To sink upright and weigh little under water, a pool robot needs lift high up on each side of its pump: at least 2.4 N a side, net of the float's own weight. Two per robot, 40,000 a year.

The float stands on a flat cover. Take the foot of a peg on that cover as datum, x outward, y rearward, z up. The peg is 8.6 mm across at its foot, 8.1 at its tip and 24 high, and may hold the float. A screw column rises at y 59; it is 12.8 mm across at the bottom and 14.6 at z 104, and its upper part comes down from above at assembly. Free room: x −19 to 19, y −26 to 77, z up to 106. The water is chlorinated and up to 3 m deep, so the float must neither soak nor collapse.

Lift is volume, so the float fills most of the room: 35 x 92 mm at its foot and 104 mm high, with 1 degree of draft and 6 mm corners. Less its holes that is 0.29 litres, or 2.8 N before its own weight. Closed cells don't soak, but 3 m of water press with 0.3 bar, and a soft foam would lose up to a fifth of its volume and fall short of the 2.4 N asked. So the foam is expanded polypropylene of 60 g a litre, which chlorine doesn't harm. It weighs 17 g, or 0.17 N, and leaves 2.6 N. It could lose 8% of its volume before the lift fell to 2.4 N; at 0.3 bar this stiff foam gives by only a few per cent.

The screw column stands inside this volume. Keeping clear of it would cost about a quarter of the length, so it passes through the float in a hole that is 17 mm wide at the top and 14.6 at the bottom. The wide end is up, where the column comes in.

A blind hole, 8.2 mm at its mouth and 26 mm deep, is tighter than the peg. The foam grips it, and no glue or screw is needed. The column keeps the float from turning. It is moulded from beads, which steam welds together, in a two-part mould; both holes draw along its height.

The model, in CadQuery:

```python
"""Float. Closed-cell foam, high beside the pump: the robot sinks upright and weighs little in the water. One of the shell's screw tubes passes through it.
The origin is the middle of the float's foot: the peg stands at y -30, the screw column at y 29. WELLS, FLOAT_AT and FLOAT_PEG count from the robot's own origin."""

import math
import cadquery as cq

DRAFT, LEAST_DRAFT = 1.0, 0.65
WELLS = [(102, 135, 145), (95, 320, 165)]  # the shell's screws: x, y and the height of their seats
FLOAT, FLOAT_AT, FLOAT_PEG, PEG_D = (35, 92, 104), (102, 106), 76, 8


def lean(height, draft=DRAFT):
    """How far a drafted face moves in over that height."""
    return abs(height) * math.tan(math.radians(draft))


def post(d, root, tip, y, draft=DRAFT):
    """A round boss or core pin: d across at its root, and narrower by the draft at its tip."""
    return cq.Solid.makeCone(
        d / 2,
        d / 2 - lean(tip - root, draft),
        abs(tip - root),
        pnt=cq.Vector(0, y, root),
        dir=cq.Vector(0, 0, math.copysign(1, tip - root)),
    )


block = (
    cq.Workplane("XY")
    .placeSketch(cq.Sketch().rect(*FLOAT[:2]).vertices().fillet(6))
    .extrude(FLOAT[2], taper=DRAFT)
    .cut(post(PEG_D + 0.2, 0, 26, FLOAT_PEG - FLOAT_AT[1]))
    .cut(post(17, FLOAT[2], 0, WELLS[0][1] - FLOAT_AT[1], draft=LEAST_DRAFT))
)

result = block
```
